- A strut under the free end of a guard rail on a mobile robot. One each side, 400 a year.
- Datum: x outward from the robot's centre plane, y forward, z above ground.
- Rail: stainless tube, 41.3 mm, level along y at x = 303, z = 1,048. It ends at y = −302.
- Post: stainless tube, 28.6 mm, leaning. Its axis runs from (271, 100, 327) to (303, −72, 1,048), where it meets the rail.
- The strut meets the post's axis at z = 880 and the rail's axis at y = −260.
- The post's wall has a 3 mm hole inside this joint, which lets the strut's air out when both its ends are welded shut.
- Load: a hand presses 300 N down on the rail's end.
- In view and in reach of hands, outdoors at times, with no paint.

Without a strut the rail hangs 230 mm past its post. With one at y = −260 only 42 mm stay free.

The hand's 300 N, taken about the post's top, puts 300 × 230 / 188 = 367 N upright on the strut. Along its slope of 168 in 283 mm that is about 620 N. A 25.4 mm tube with a 1.5 mm wall has 113 mm², so the stress is under 6 MPa. The size comes from the joint instead: the tube is a little thinner than the 28.6 mm post, so its notched end sits on the post without thin points at the sides.

It is 304 like its neighbours, so it welds to them and needs no paint. The tube is sawn, then notched to 28.6 mm at the post and 41.5 at the rail. Each notch follows the real angle between the tubes, which keeps the weld gap small and sets the strut's position.

CAD program (FreeCAD, mm):

```python
"""Brace, drawn along x and not in the robot's place: the origin is where its axis meets the post's, and z points up and forward, square to the strut."""

import FreeCAD as App
import Part
from FreeCAD import Vector

IN = 25.4
DECK_Z = 317
RAIL_X = 303
RAIL_Z = 1048
TUBE_WALL = 1.5
POST_D, BRACE_D, FOOT_H = 9 / 8 * IN, 1 * IN, 10
RAIL_NOTCH = 41.5
POST_NOTCH = POST_D
RAKED_FOOT = (271, 100)
RAKED_TOP_Y = -72
BRACE_Y = -260
BRACE_Z = 880
FAR = 1000


def tube(d, wall, length):
    outer = Part.makeCylinder(d / 2, length, Vector(), Vector(1, 0, 0))
    inner = Part.makeCylinder(d / 2 - wall, length, Vector(), Vector(1, 0, 0))
    return outer.cut(inner)


def raked_line(side=1):
    """The raked post's axis, from its foot to the rail."""
    foot, top = Vector(side * RAKED_FOOT[0], RAKED_FOOT[1], DECK_Z), Vector(side * RAIL_X, RAKED_TOP_Y, RAIL_Z)
    return foot + Vector(0, 0, FOOT_H), top


def brace_line(side=1):
    foot, top = raked_line(side)
    return foot + (top - foot) * ((BRACE_Z - foot.z) / (top.z - foot.z)), Vector(side * RAIL_X, BRACE_Y, RAIL_Z)


def strut_frame(start, end):
    """x runs along the strut, and the rail's axis lies in the xz plane."""
    way = (end - start).normalize()
    up = (Vector(0, 1, 0) - way * way.y).normalize()
    return way, up.cross(way), up


def local_way(frame, way):
    return Vector(*[axis.dot(way) for axis in frame]).normalize()


def cope(shape, at, way, d):
    """Notches a tube's end to sit on another tube."""
    cutter = Part.makeCylinder(d / 2, FAR)
    # the cylinder's seam faces sideways, clear of the notch
    turn = App.Rotation(Vector(0, 1, 0), Vector(), way, "ZXY")
    cutter.Placement = App.Placement(at - way * (FAR / 2), turn)
    return shape.cut(cutter)


def brace_copes():
    """Where the brace meets the raked post and the rail: point, direction and diameter of each."""
    (start, end), (foot, top) = brace_line(), raked_line()
    frame = strut_frame(start, end)
    return [(Vector(), local_way(frame, top - foot), POST_NOTCH), (Vector((end - start).Length, 0, 0), local_way(frame, Vector(0, 1, 0)), RAIL_NOTCH)]


brace = tube(BRACE_D, TUBE_WALL, brace_copes()[1][0].x)
for at, way, d in brace_copes():
    brace = cope(brace, at, way, d)

result = brace
Part.show(result)
```
